Above the left knee of a child's walking exoskeleton, a cover has to hide the frame, its sensors and the cables that cross the joint. Take the knee axis as datum. The frame plate offers one 4 mm hole, 56 mm ahead and 62 above. An upper cover, which has fixings of its own, is glued on along a seam 152 mm above, dropping to 128 above at 104 mm ahead. Sensors and cables stand up to 32 mm off the plate. The shin's cover rises to 20 mm above the axis in front. When the knee bends to 90°, the calf's cover comes up behind, to 63 mm above the axis from 70 mm behind it on. It is bumped now and then; two a year.

The knee's movement shapes the edge. In front the shell ends 29 mm above the axis, 9 mm over the shin's cover. Beside the joint it reaches down to 31 mm below the axis and hides the hub. From 45 mm behind the axis on, it is cut away to 108 mm above, so the folded calf has 25 mm to spare in front of it and 45 over it. Fingers need those 25 between the covers (ISO 13854): an edge 60 mm behind the axis would clear the calf's cover, but close to 10 mm on it as the knee folds. Through this gap a finger can still reach the frame, where the shin's plate closes to 5 mm on the thigh's; the frame's designer is asked to guard that nip.

The front gap closes to 9 mm as the knee straightens. Cutting this shell higher in front wouldn't free a finger: it would bare the nose of the frame plate, which also stops 9 mm from the shin's cover. So before this shell is made, the shin's cover must be lowered in front to end 10 mm below the axis, 30 lower, which leaves 39 mm to this shell and 25 to the plate; its designer is asked to do so. Between front and joint, this shell's edge slants along the plate's nose, and so stays 25 mm from the lowered cover too.

The side wall stands about 50 mm off the plate at the knee, clear of cables and sensors. One hollow post, 14 mm outside with a 3 mm floor, takes an M4 screw; the glued seam to the upper cover holds the rest, so a second post isn't needed.

With no money for moulds, PA12 powder printing suits this curved, cut-out form. The wall is 2.4 mm and painted. The inner side is open toward the child's leg, and the front has two further openings.

The model, in CadQuery:

```python
"""Lower thigh shell left.

Drawn where it sits on the robot: the knee axis runs along x at y = 0, z = 370. Ahead is -y, up is +z,
and +x points away from the child's leg; the frame plate's outer face lies at x = 241.75.
"""

import math
import cadquery as cq

Z = cq.Vector(0, 0, 1)
LEG_X = 210
PLATE = 6.35
GAP = 50.8
HALF = GAP / 2 + PLATE
THIGH_POSTS = [(-56, 432), (-58, 538), (54, 540)]
WALL = 2.4
POST_D = 14
POST_BORE = 9
POST_FLOOR = 3
SEAM_W, SEAM_DEPTH = 1.6, 0.8
CLEAR = {4: 4.5}


def outline(work, nodes):
    """A closed wire through corners (u, v) and rounded corners (u, v, radius)."""
    points = [cq.Vector(n[0], n[1]) for n in nodes]
    for k, (at, node) in enumerate(zip(points, nodes)):
        radius = node[2] if len(node) > 2 else 0
        before = (at - points[k - 1]).normalized()
        after = (points[(k + 1) % len(points)] - at).normalized()
        half = before.getAngle(after) / 2
        back = radius * math.tan(half)
        start, end = at - before * back, at + after * back
        work = work.lineTo(start.x, start.y) if k else work.moveTo(start.x, start.y)
        if radius:
            mid = at + (after - before).normalized() * (radius / math.cos(half) - radius)
            work = work.threePointArc((mid.x, mid.y), (end.x, end.y))
    return work.close()


def side(nodes, x, length):
    return outline(cq.Workplane("YZ", origin=(x, 0, 0)), nodes).extrude(length)


def front(nodes, y, length):
    return outline(cq.Workplane("XZ", origin=(0, y, 0)), nodes).extrude(-length)


def rods(spots, x, d, length):
    return cq.Workplane("YZ", origin=(x, 0, 0)).pushPoints(spots).circle(d / 2).extrude(length)


def inset(nodes, by):
    """The corners of an anticlockwise outline, moved inward."""
    moved = []
    for a, b, c in zip(nodes[-1:] + nodes, nodes, nodes[1:] + nodes[:1]):
        n, m = (Z.cross(cq.Vector(q[0] - p[0], q[1] - p[1]).normalized()) for p, q in ((a, b), (b, c)))
        at = cq.Vector(b[0], b[1]) + (n + m) * (by / (1 + n.dot(m)))
        moved.append((at.x, at.y, max(b[2] - math.copysign(by, n.cross(m).z), 0.5)))
    return moved


def ribbon(nodes, t):
    """The outline of a strip that runs along these corners, with its thickness to their left."""
    ends = []
    for at, a, b in ((nodes[0], nodes[0], nodes[1]), (nodes[-1], nodes[-2], nodes[-1])):
        left = Z.cross(cq.Vector(b[0] - a[0], b[1] - a[1]).normalized()) * t
        ends.append((at[0] + left.x, at[1] + left.y))
    return nodes + [ends[1], *inset(nodes, t)[-2:0:-1], ends[0]]


def skin(rows, wall=0, ends=(0, 0)):
    """A smooth body through rows of (z, corners). With a wall: the room inside it, its first and last row shifted by ends."""
    shifts = [ends[0], *[0] * (len(rows) - 2), ends[1]]
    wires = [
        outline(cq.Workplane("XY", origin=(0, 0, z + shift)), inset(nodes, wall)).val()
        for (z, nodes), shift in zip(rows, shifts)
    ]
    return cq.Workplane(obj=cq.Solid.makeLoft(wires))


OUTER_X = LEG_X + HALF


def thigh_rows():
    """Rows of: z, y of the front, x of the crease, x and y of the side's front edge, y of the rear."""
    rows = [
        (330, -103, 246, 293, -42, 108),
        (400, -106, 243, 292, -46, 111),
        (480, -108, 236, 283, -52, 114),
        (560, -106, 229, 272, -57, 114),
        (615, -104, 226, 265, -59, 112),
        (639, -98, 224, 260, -58, 108),
    ]
    return [
        (z, [(146, y + 3, 12), (crease, y, 14), (x, edge, 18), (x + 2, 48, 40), (242, rear, 30), (146, rear, 12)])
        for z, y, crease, x, edge, rear in rows
    ]


THIGH_SEAM = [(-130, 494), (-104, 498), (-44, 522), (130, 522)]
THIGH_LINES = [
    [(130, 626, 0), (206, 626, 5), (214, 613, 5), (310, 613, 0)],
    [(130, 427, 0), (186, 427, 10), (244, 407, 10), (310, 424, 0)],
]

rows = thigh_rows()
shell = skin(rows)

under = skin(rows, SEAM_DEPTH, (-1, 1))
for line in THIGH_LINES:
    shell = shell.cut(front(ribbon(line, SEAM_W), 30, -280).cut(under))

# hollow posts that stand on the frame and take M4 screws
room = skin(rows, WALL, (-1, 1)).cut(rods(THIGH_POSTS, OUTER_X, POST_D, 150))
shell = (
    shell.cut(room)
    .cut(rods(THIGH_POSTS, OUTER_X, CLEAR[4], POST_FLOOR))
    .cut(rods(THIGH_POSTS, OUTER_X + POST_FLOOR, POST_BORE, 150))
)

# open toward the child
shell = shell.cut(cq.Workplane("XY").box(40, 194, 360, centered=False).translate((130, -91, 300)))

# room for the shin, and 25 for a finger between the covers, once the shin's is lowered in front
shell = shell.cut(
    side(
        [
            (-130, 399), (-82, 399, 8), (-60, 371, 14), (-49, 344, 14), (30, 338, 24),
            (45, 376, 30), (45, 478, 14), (130, 478), (130, 300), (-130, 300),
        ],
        130,
        190,
    )
)

# room for the hip arm
shell = shell.cut(
    side([(-50, 645), (-4, 626, 30), (60, 596, 40), (100, 560, 20), (130, 560), (130, 645)], 130, 190)
)

shell = shell.cut(
    front([(170, 442, 4), (190, 436, 20), (228, 455, 10), (232, 480, 4), (172, 470, 4)], -130, 70)
)
shell = shell.cut(
    front(
        [
            (130, 390), (191, 390), (189, 426, 6), (164, 430, 6), (156, 458, 10), (162, 482, 4),
            (180, 492, 8), (186, 506), (226, 546, 60), (240, 580, 20), (222, 596, 10), (130, 596),
        ],
        -130,
        66,
    )
)

result = shell.cut(side([*THIGH_SEAM, (130, 660), (-130, 660)], -320, 640))
```
